- Lower body half of a folding quadcopter; 100,000 a year.
- Datum in mm: joint with upper shell z = 0, centreline x = 0, nose toward -y.
- Upper shell: y -74.3 to 58.2, 47 to 57.6 wide; 1.7 mm screws at (±19, -57.5), (±21.6, -12), (±19.5, 43), in 3.4 mm spigots 0.8 long. Rear arms turn under its lugs at (±38.2, 44.5), whose rims reach z = -0.75 and whose 7 mm wire ways are open below.
- Front arms: axes (±34, -50.7), underside z = 0.75, bore 8.2, 64° stop tooth, sprung pin; open 30° ahead of crosswise, fold back 113°. 10 N at radius 61.5. Caps with 3.3 hexagon stems, screwed from below.
- Cell 25.5 x 48 x 8, 3 mm foam pads squeezed to 2 above and at both ends; plugs need 17 mm ahead. Belly opening with 1 mm snap door.
- Flight board: underside z = 1, screws (±15.8, -22), (±15.8, 4).
- Video board: 20 x 30, taped at y = -40.
- Camera: 13.7 wide, 2.5 trunnions at y = -70.3, z = 0, each with a 1 mm O-ring squeezed to 0.8 against the shell; tilts 45°.
- Skids: 3 mm pegs at (±21, -44.5), (±21, 28.5); screws at y -40.3 and 24.3.

Two arms, a battery and two skids all hang on this piece, so it is one ABS moulding with 1.1 mm walls and a 1 mm floor. The outside leans 4 degrees to leave the mould.

Each arm turns on an 8 mm post tied by ribs to its lug. The load is 10 x 61.5 = 615 N mm. Stops inside the lug's 7.1 mm radius must therefore take at least 87 N, so a tall rib meets the arm's tooth at each end of travel. The pin's notches lie 0.4 mm past those stops, so the pin presses the arm home.

The bay is 10 mm deep over the door: 8 for the cell and 2 for foam. Its 71 mm length is 52 for cell and pads, 1.2 for a bulkhead and 17.8 for the plugs. The cell's leads pass under the bulkhead's sill.

A lip 0.5 mm high lines up the shells. The rear skid sockets are slots 0.6 mm longer than wide, because two mouldings won't agree exactly over 73 mm.

The model, in build123d:

```python
"""Lower shell."""

from functools import cache
from math import cos, hypot, radians, sin, tan
from build123d import *

FINE = 0.6  # draft of posts, ribs and cored holes
SHUT = 3  # draft of an edge at which the halves of a mould shut on each other
CORNER, ROOT = 0.5, 0.25  # inside corners between walls, and at the roots of ribs and bosses
LEAD_IN = 0.3
CUT = Mode.SUBTRACT
STAND = (Align.CENTER, Align.CENTER, Align.MIN)
NOSE = -74.3
TAIL = 58.2
BELLY = -12
FLANK = [(23.5, NOSE), (26.6, -34), (28.8, 33), (28.8, TAIL)]
NOSE_R, TAIL_R, FLANK_R = 10, 12, 40
BODY_DRAFT = 4
BELLY_EDGE = 1.6
WALL = 1.1
FLOOR = 1
RIB = 1.2
LIP, LIP_H, LIP_PLAY = 0.45, 0.5, 0.1
PLAY = 0.2  # across a moulded pin in its hole
BODY_SCREWS = [(19, -57.5), (21.6, -12), (19.5, 43)]
WELL_D = 5.7
WELL_BORE = 3.6
WELL_SEAT = -2
BOSS_D = 3.4
SPIGOT = 0.8
BODY_PILOT = 1.35
BODY_CLEAR = 1.9
SMALL_PILOT = 1.1
PILOT_DEPTH = 4.7
VENT_Y, VENT_PITCH, VENT_COUNT, VENT_SIZE = -24.5, 4, 5, (1.6, 7)  # in the belly
STUD_D = 3
FRONT_HINGE, FRONT_OPEN, FRONT_FOLD = (34, -50.7), -30, 113
REAR_HINGE = (38.2, 44.5)
ARM_LIFT = 0.75  # the front arms lie so far above the parting plane and the rear ones so far below it: they fold past each other with twice that between them
BARREL_R, BARREL_H, BARREL_BORE, LUG_H, ARM_DRAFT, EDGE = 8.2, 8.7, 7.1, 8.6, 1, 0.5
NECK_L, NECK_W, NECK_RISE, NECK_WAY = BARREL_R + 4, 12.5, 2, 7
LUG_FLOOR = 1.2
LUG_CAP_D = 15
CAP_Z = BARREL_H + PLAY
CAP_PAD = 0.8
POST_D = 8
POST_H = CAP_Z - CAP_PAD
POST_WEB = (2.2, 3.2)
WELL_MOUTH = 4.6
CAP_HEX = 3.5
TOOTH_SPAN = 64
TOOTH_TIP = -3
STOP_T = (2.4, 1.3)
LOW_RIBS = 2
NOTCH_R, NOTCH_Z, RAMP, NOSE_ROUND = 2.7, 2.7, 30, 1
NOTCH_PAST = 0.4  # each notch lies so far beyond its stop: the pin stays on the flank and presses the arm against the stop
SKID_Y = -8
SKID_SPAN = 73
BAR_T = 4.2
SKID_PEG = 21
SKID_TOP = -12.3
PEG_D = 3
PEG_L = 5
PAD_D = 5.6
PAD_TAB = 4.2
SKID_FLOAT = 0.6  # the front peg sets the skid lengthwise; the rear socket and the screw holes in the skid itself are slots, so much longer than wide
PIVOT_Y = NOSE + 4
CAMERA_W = 13.7
CAMERA_GAP = 0.15
TILT = 45
CAMERA_BACK = 2.8
CAMERA_WALL = 1.15
TRUNNION_D, TRUNNION_X, RING_CORD, RING_SQUEEZE = 2.5, 9.3, 1, 0.2
CAMERA_ROOM, CHEEK_L, TILT_RIB_W, TILT_RIB_TOP = 10.6, 6.4, 14, -4.6
BAY_X, BAY_Y, BAY_ROOF, BAY_WALL, BAY_GAP = 14, (-18.5, 52.5), -1, 1, 4.4
BAY_RIB_Y, BAY_WINDOWS, BAY_WINDOW_W = (-14, 12, 41), [(-8.5, 14), (12, 20), (40.5, 19)], 24  # the windows by their middle and length
CELL, FOAM, FOAM_FITTED = (25.5, 48, 8), (18, 7, 3), 2  # pouch cell 802545 with its protection board; a pad lies over it and at each end
CELL_Y = BAY_Y[1] - FOAM_FITTED - CELL[1] / 2
BULKHEAD_Y, BULKHEAD_SILL = CELL_Y - CELL[1] / 2 - FOAM_FITTED - RIB / 2, -6  # the cell's leads pass under this sill to the pocket of the plugs
DOOR_TAB_X = 8
DOOR_TAB_W = 5
LATCH_W = 14
DOOR_RIB = (0.9, 3.5)
BOARD_Z = 1
BOARD_SCREWS = [(15.8, -22), (15.8, 4)]
VIDEO, VIDEO_Y, VIDEO_RIB_Y, TAPE = (20, 30, 1), -40, 10, (14, 22, 1)


def both(points):
    """The points, and their mirror images on the -x side."""
    return [*points, *((-x, y) for x, y in reversed(points))]


def slope(angle):
    return tan(radians(angle))


def pull(outline, start, end, draft=FINE, mode=Mode.ADD):
    """Extrudes an outline along z from start, where it is largest, to end."""
    prism = extrude(outline, abs(end - start), dir=(0, 0, 1), taper=draft, mode=Mode.PRIVATE)
    add(Pos(0, 0, start) * (prism if end > start else prism.mirror(Plane.XY)), mode=mode)


def posts(places, d, start, end, mode=Mode.ADD, draft=FINE):
    """Round posts or cored holes along z, d across at start and drafted toward end."""
    height = abs(end - start)
    with Locations(*(Location((x, y, start), (180 * (end < start), 0, 0)) for x, y in places)):
        if draft:
            Cone(d / 2, d / 2 - height * slope(draft), height, align=STAND, mode=mode)
        else:
            Cylinder(d / 2, height, align=STAND, mode=mode)


def pads(places, width, length, radius=0):
    with BuildSketch() as outline:
        with Locations(*places):
            RectangleRounded(width, length, radius) if radius else Rectangle(width, length)
    return outline.sketch


def span(start, end, width):
    """A strip along x."""
    return pads([((start + end) / 2, 0)], end - start, width)


def slots(places, length, width, angle=0):
    with BuildSketch() as outline:
        with Locations(*places):
            SlotOverall(length, width, rotation=angle)
    return outline.sketch


def shape(points, radius=0, grow=0, plane=Plane.XY):
    with BuildSketch(plane) as outline:
        turn = sum(a[0] * b[1] - a[1] * b[0] for a, b in zip(points, [*points[1:], points[0]]))
        Polygon(*(points if turn > 0 else points[::-1]), align=None)
        if grow:
            offset(amount=grow, kind=Kind.INTERSECTION)
        if radius:
            fillet(outline.vertices(), radius)
    return outline.sketch


def rib(start, end, thick):
    with BuildSketch() as outline:
        SlotCenterPoint((Vector(start) + Vector(end)) / 2, end, thick)
    return outline.sketch


def hexagon(across):
    with BuildSketch() as outline:
        RegularPolygon(across / 2, 6, major_radius=False, rotation=30)
    return outline.sketch


def wedge(apex, half):
    """The corners of a detent notch, or of the pin's nose, which points to the hinge's axis."""
    return [(apex[0] + half * slope(RAMP), apex[1] - half), apex, (apex[0] + half * slope(RAMP), apex[1] + half)]


def level(part, z):
    """The edges that lie at that height."""
    return part.edges().filter_by(lambda e: all(abs(e.position_at(t).Z - z) < 1e-3 for t in (0, 0.5, 1)))


def inside_corners(part, where):
    """The sharp inside edges for which where(x, y, z) holds at their middle."""
    sides = {}
    for face in part.faces():
        for edge in face.edges():
            middle = edge.position_at(0.5)
            if where(*middle):
                sides.setdefault(edge, []).append(face.normal_at(middle))
    return [edge for edge, normals in sides.items() if len(normals) == 2 and normals[1].cross(normals[0]).dot(edge.tangent_at(0.5)) > 0.5]


def plan_distance(x, y, place):
    """How far a point lies from a place on the +x side, or from its mirror image."""
    return hypot(abs(x) - place[0], y - place[1])


def body_plan(inset=0):
    with BuildSketch() as plan:
        Polygon(*both(FLANK), align=None)
        if inset:
            offset(amount=-inset, kind=Kind.INTERSECTION)
        corners = plan.vertices().sort_by(Axis.Y)
        for first, last, radius in ((0, 2, NOSE_R), (2, 6, FLANK_R), (6, 8, TAIL_R)):
            fillet([plan.vertices().sort_by_distance(c)[0] for c in corners[first:last]], radius - inset)
    return plan.sketch


@cache
def tub(inset=0, bottom=BELLY):
    """The lower body; an inset gives the room inside."""
    with BuildPart() as body:
        pull(body_plan(inset), 0, bottom, BODY_DRAFT)
        fillet(level(body, bottom), BELLY_EDGE - inset)
    return body.part


def lug_plan(hinge):
    with BuildSketch() as plan:
        with Locations(hinge):
            Circle(BARREL_R)
            Rectangle(NECK_L, NECK_W, align=(Align.MAX, Align.CENTER))
        fillet(plan.vertices().filter_by(lambda v: 0 < hinge[0] - v.X < NECK_L - 1), 3)
    return plan.sketch


@cache
def lug(hinge, way):
    """A hinge lug and its neck on the +x side, above (way 1) or below (way -1) the parting plane."""
    x, y = hinge
    root, foot, height = x - NECK_L, x - LUG_CAP_D / 2 - 0.2, LUG_H - ARM_LIFT
    with BuildPart() as ear:
        pull(lug_plan(hinge), 0, height + NECK_RISE + 1, ARM_DRAFT)
        with BuildSketch(Plane.XZ.offset(-y)) as side:
            Polygon((root - 1, height + NECK_RISE + 0.5), (foot, height), (x + 10, height), (x + 10, 20), (root - 1, 20), align=None)
            fillet(side.vertices().sort_by_distance((foot, height, 0))[0], 2)
        extrude(amount=10, both=True, mode=CUT)
        fillet([e for e in ear.edges() if min(v.Z for v in e.vertices()) > height - 0.1 and e.center().X > root + 0.5
                and any(abs(f.normal_at().Z) < 0.1 and e in f.edges() for f in ear.faces())], EDGE)
    return ear.part if way > 0 else ear.part.mirror(Plane.XY)


def lugs(shell, hinge, way):
    """Both lugs of a shell: each neck is rounded into the wall, and each rim stands past the parting plane."""
    add(pair(lug(hinge, way)))
    fillet(inside_corners(shell, lambda x, y, z: plan_distance(x, y, hinge) < NECK_L + 1), CORNER)
    for rim in pair(lug_plan(hinge) - body_plan(-LIP_PLAY)):
        pull(rim, 0, -way * ARM_LIFT, 0)


@cache
def lug_room(hinge, way):
    """The hollow of a lug, and a wire way from it to the body."""
    x, y = hinge
    rim, deep = -way * ARM_LIFT, way * (LUG_H - ARM_LIFT - LUG_FLOOR)
    with BuildPart() as room:
        posts([hinge], 2 * BARREL_BORE, rim, deep, draft=ARM_DRAFT)
        pull(pads([(x - 9, y)], 10, NECK_WAY), rim, deep, ARM_DRAFT)
    return room.part


def pivot(travel):
    """The post on which an arm turns, and its ribs to the lug's wall: x lies along the open arm, and z rises from the lug's rim.

    The two high ribs stop the arm's tooth, and wall it off from the motor leads behind them.
    """
    root, inner, outer = LUG_FLOOR - LUG_H, POST_D / 2 - 1.5, BARREL_BORE + 0.3
    with BuildPart() as post:
        posts([(0, 0)], POST_D - 0.1, NOTCH_Z, POST_H)
        for angle, past in ((0, -NOTCH_PAST), (travel, NOTCH_PAST)):
            pull(Rot(0, 0, angle) * shape(wedge((NOTCH_R, past), POST_D / 2), NOSE_ROUND / 2), POST_H, NOTCH_Z, mode=CUT)
        fillet(post.edges().filter_by(lambda e: e.geom_type != GeomType.LINE and e.bounding_box().size.Z > 1 and Vector(e.center().X, e.center().Y).length > NOTCH_R + 1), NOSE_ROUND)
        chamfer(level(post, POST_H), LEAD_IN)
        posts([(0, 0)], POST_D - 2 * root * slope(FINE), root, NOTCH_Z)
        for angle, beyond in ((-TOOTH_SPAN / 2, -1), (travel + TOOTH_SPAN / 2, 1)):
            stop = shape([(inner, 0), (outer, 0), (outer, beyond * STOP_T[1]), (inner, beyond * STOP_T[0])], grow=-root * slope(FINE))
            pull(Rot(0, 0, angle) * stop, root, -PLAY)
        for k in range(1, LOW_RIBS + 1):
            pull(Rot(0, 0, k * (travel + TOOTH_SPAN) / (LOW_RIBS + 1) - TOOTH_SPAN / 2) * span(inner, outer, RIB), root, TOOTH_TIP - LEAD_IN)
        pull(hexagon(CAP_HEX), POST_H, POST_WEB[1], mode=CUT)
        posts([(0, 0)], BODY_CLEAR, POST_WEB[1], root, CUT, 0)
    return post.part


def pivot_posts(shell, hinge, way, opened, travel):
    """Both posts of a shell, rounded with their ribs into the lug, each with the well of the screw that holds its pivot cap."""
    add(pair(Pos(*hinge, -way * ARM_LIFT) * Rot(0, 0, opened) * Rot(90 + 90 * way, 0, 0) * pivot(abs(travel))))
    fillet(inside_corners(shell, lambda x, y, z: POST_D / 2 - 0.1 < plan_distance(x, y, hinge) < NECK_L - 2 and ARM_LIFT < way * z < LUG_H - ARM_LIFT - 1), CORNER)
    posts(both([hinge]), WELL_MOUTH, way * (LUG_H - ARM_LIFT), -way * (POST_WEB[0] + ARM_LIFT), CUT)


def pair(solid):
    return [solid, solid.mirror(Plane.YZ)]


def camera_opening(depth, end):
    """The gap for the camera, that far into the nose, from the parting plane up or down."""
    with BuildPart() as gap:
        pull(pads([(0, NOSE)], CAMERA_W + 2 * CAMERA_GAP + 0.2, 2 * depth), 0, end)
    return gap.part


def cheeks(root):
    """The ribs that hold the camera's trunnions, outlined at their root in the floor."""
    return pads(both([(CAMERA_W / 2 + RING_CORD - RING_SQUEEZE + 0.5, PIVOT_Y - 0.5)]), 1 + abs(root) * 2 * slope(FINE), CHEEK_L)


def trunnion_bores():
    with Locations((0, PIVOT_Y, 0)):
        Cylinder((TRUNNION_D + PLAY) / 2, 2 * TRUNNION_X + 1, rotation=(0, 90, 0))


def lip_ring(inset, height):
    with BuildPart() as ring:
        pull(body_plan(inset), 0, height, BODY_DRAFT)
    return ring.part


def skid_pegs(inward=0):
    return both([(SKID_PEG, SKID_Y + way * (SKID_SPAN / 2 - inward)) for way in (-1, 1)])


def peg_sockets(d):
    """Round for the front pegs and long for the rear ones."""
    front, rear = (both([(SKID_PEG, SKID_Y + way * SKID_SPAN / 2)]) for way in (-1, 1))
    with BuildSketch() as outline:
        with Locations(*front):
            Circle(d / 2)
        add(slots(rear, d + SKID_FLOAT, d, 90))
    return outline.sketch


def bay_outline(grow=0):
    return pads([(0, sum(BAY_Y) / 2)], 2 * (BAY_X + grow), BAY_Y[1] - BAY_Y[0] + 2 * grow, 1.5 + grow)


def bay_gaps():
    """The gaps in the bay's end walls for the door's tabs and latch; their edges lean."""
    inside = BELLY + FLOOR
    lean = -2 * inside * slope(SHUT)
    with BuildPart() as gaps:
        pull(pads(both([(DOOR_TAB_X, BAY_Y[1] + BAY_WALL)]), DOOR_TAB_W + 0.8 + lean, BAY_GAP), 0, inside, SHUT)
        pull(pads([(0, BAY_Y[0] - BAY_WALL)], LATCH_W + 1.8 + lean, BAY_GAP), 0, inside, SHUT)
    return gaps.part


def tilt_stop():
    """Where the lower back edge of the camera stands at full tilt."""
    return PIVOT_Y + (CAMERA_BACK + CAMERA_WALL) * cos(radians(TILT)) - BELLY * sin(radians(TILT))


@cache
def lower_room():
    """The inside of the lower shell, round the battery bay, the screw wells and the ribs."""
    inside, seat = BELLY + FLOOR, SKID_TOP + BAR_T / 2
    with BuildPart() as room:
        add(tub(WALL, inside))
        add(pair(lug_room(FRONT_HINGE, -1)))
        add(camera_opening(CAMERA_ROOM, BELLY))
        pull(cheeks(BELLY), BELLY, 0, mode=CUT)
        trunnion_bores()
        pull(pads([(0, tilt_stop() + RIB / 2)], TILT_RIB_W, RIB + 2 * (TILT_RIB_TOP - inside) * slope(FINE)), inside, TILT_RIB_TOP, mode=CUT)
        pull(bay_outline(BAY_WALL), inside, BAY_ROOF + 1, mode=CUT)
        # Gaps in the bay for the door's tabs and latch, and windows in its roof
        add(bay_gaps())
        for y, length in BAY_WINDOWS:
            pull(pads([(0, y)], BAY_WINDOW_W, length, 1), 0, BAY_ROOF, 0)
        posts(both(BODY_SCREWS), WELL_D + 0.25, inside, 0, CUT)
        posts(both(BOARD_SCREWS), STUD_D + 0.25, inside, 0, CUT)
        pull(pads([(x + 3 * x / abs(x), y) for x, y in skid_pegs(PAD_TAB / 2)], PAD_D + 8.4, PAD_D + PAD_TAB + SKID_FLOAT + 2.4, 2), inside, seat + RIB, 0, CUT)
        pull(peg_sockets(PEG_D + 2.4), seat + RIB, seat + PEG_L + LEAD_IN, mode=CUT)
        posts(skid_pegs(PAD_TAB), BOSS_D + 0.4, seat + RIB, seat + PEG_L + LEAD_IN, CUT)
        brace = rib(BODY_SCREWS[0], (FLANK[0][0] + WALL, FRONT_HINGE[1] - (NECK_W + NECK_WAY) / 4), RIB - inside * slope(FINE))
        for outline in pair(brace):  # from each front neck to its screw well
            pull(outline, inside, 0, mode=CUT)
        # Corner ribs of the video board
        pull(pads(both([(VIDEO[0] / 2 + 0.65, VIDEO_Y + way * VIDEO_RIB_Y) for way in (-1, 1)]), 1, 5), inside, inside + TAPE[2] + 1.4, 0, CUT)
    return room.part


@cache
def battery_bay():
    """The room for the battery and its plugs, open to the belly: a bulkhead parts them, and ribs guide the cell and stop the door."""
    with BuildPart() as bay:
        pull(bay_outline(), BELLY, BAY_ROOF)
        pull(pads(both([(BAY_X, y) for y in BAY_RIB_Y]), 2 * BAY_X - CELL[0] - 0.5, RIB), BAY_ROOF, BELLY + FLOOR + DOOR_RIB[1], mode=CUT)
        for width, end in ((2 * BAY_X + 1, BULKHEAD_SILL), (FOAM[0] + 1, BELLY + FLOOR)):
            pull(pads([(0, BULKHEAD_Y)], width, RIB), BAY_ROOF, end, mode=CUT)
    return bay.part


inside, seat, wells = BELLY + FLOOR, SKID_TOP + BAR_T / 2, both(BODY_SCREWS)
with BuildPart() as lip:
    add(lip_ring(WALL - LIP, LIP_H))
    pull(body_plan(WALL), 0, LIP_H, 0, CUT)
    pull(pads([(0, NOSE)], 2 * TRUNNION_X + 2, 10), 0, LIP_H, 0, CUT)
    for x, y in (FRONT_HINGE, REAR_HINGE):
        pull(pads([(0, y)], 2 * x, NECK_W + 1), 0, LIP_H, 0, CUT)
with BuildPart() as aprons:  # they close the wire ways of the rear lugs
    pull(pads(both([(FLANK[-1][0] + 0.4, REAR_HINGE[1])]), 2.2, NECK_WAY - 2 * PLAY), 0, -RIB, 0)
    posts(both([REAR_HINGE]), 2 * BARREL_R + 0.5, 0, -RIB, CUT, 0)
with BuildPart() as shell:
    add([tub(), aprons.part])
    lugs(shell, FRONT_HINGE, -1)
    add(lower_room(), mode=CUT)
    add(lip.part)
    pivot_posts(shell, FRONT_HINGE, -1, FRONT_OPEN, FRONT_FOLD)
    # Rounded corners: round the foot of the bay, then at the roots of wells, ribs and skid seats
    fillet(inside_corners(shell, lambda x, y, z: z < inside / 2 + 0.1 and abs(x) < BOARD_SCREWS[0][0] + 0.3 and y > BOARD_SCREWS[0][1] - STUD_D
                          or plan_distance(x, y, BOARD_SCREWS[1]) < STUD_D and z < inside / 2), CORNER)
    fillet(inside_corners(shell, lambda x, y, z: z < inside / 3 and (abs(x) > CAMERA_W / 2 + 1 or y > NOSE + CAMERA_ROOM)
                          and not any(plan_distance(x, y, peg) < PAD_D / 2 + 0.4 and z > seat for peg in skid_pegs() + skid_pegs(PAD_TAB))), ROOT)
    posts(both(BOARD_SCREWS), STUD_D - 0.1, 0, BOARD_Z)
    posts(both(BOARD_SCREWS), SMALL_PILOT, BOARD_Z, BOARD_Z - PILOT_DEPTH, CUT)
    add(battery_bay(), mode=CUT)
    fillet(inside_corners(shell, lambda x, y, z: abs(z - BAY_ROOF) < 0.01 and abs(x) < BAY_X and BAY_Y[0] < y < BAY_Y[1]), CORNER)
    # Screw wells, skid sockets and vents
    posts(wells, WELL_BORE + 0.2, BELLY, WELL_SEAT, CUT)
    posts(wells, BOSS_D + PLAY, 0, -SPIGOT, CUT, 0)
    posts(wells, BODY_CLEAR, -SPIGOT, WELL_SEAT, CUT, 0)
    pull(slots([(x + 4 * x / abs(x), y) for x, y in skid_pegs()], PAD_D + 8 + PLAY, PAD_D + PLAY), BELLY, seat, 0, CUT)
    pull(slots(skid_pegs(PAD_TAB / 2), PAD_D + PAD_TAB + SKID_FLOAT + PLAY, PAD_D + PLAY, 90), BELLY, seat, 0, CUT)
    pull(peg_sockets(PEG_D + PLAY), seat, seat + PEG_L + LEAD_IN, mode=CUT)
    posts(skid_pegs(PAD_TAB), BODY_PILOT, seat, seat + PEG_L + LEAD_IN, CUT)
    vents = [((k - (VENT_COUNT - 1) / 2) * VENT_PITCH, VENT_Y) for k in range(VENT_COUNT)]
    pull(slots(vents, VENT_SIZE[1], VENT_SIZE[0], 90), BELLY, inside, 0, CUT)

result = shell.part
```
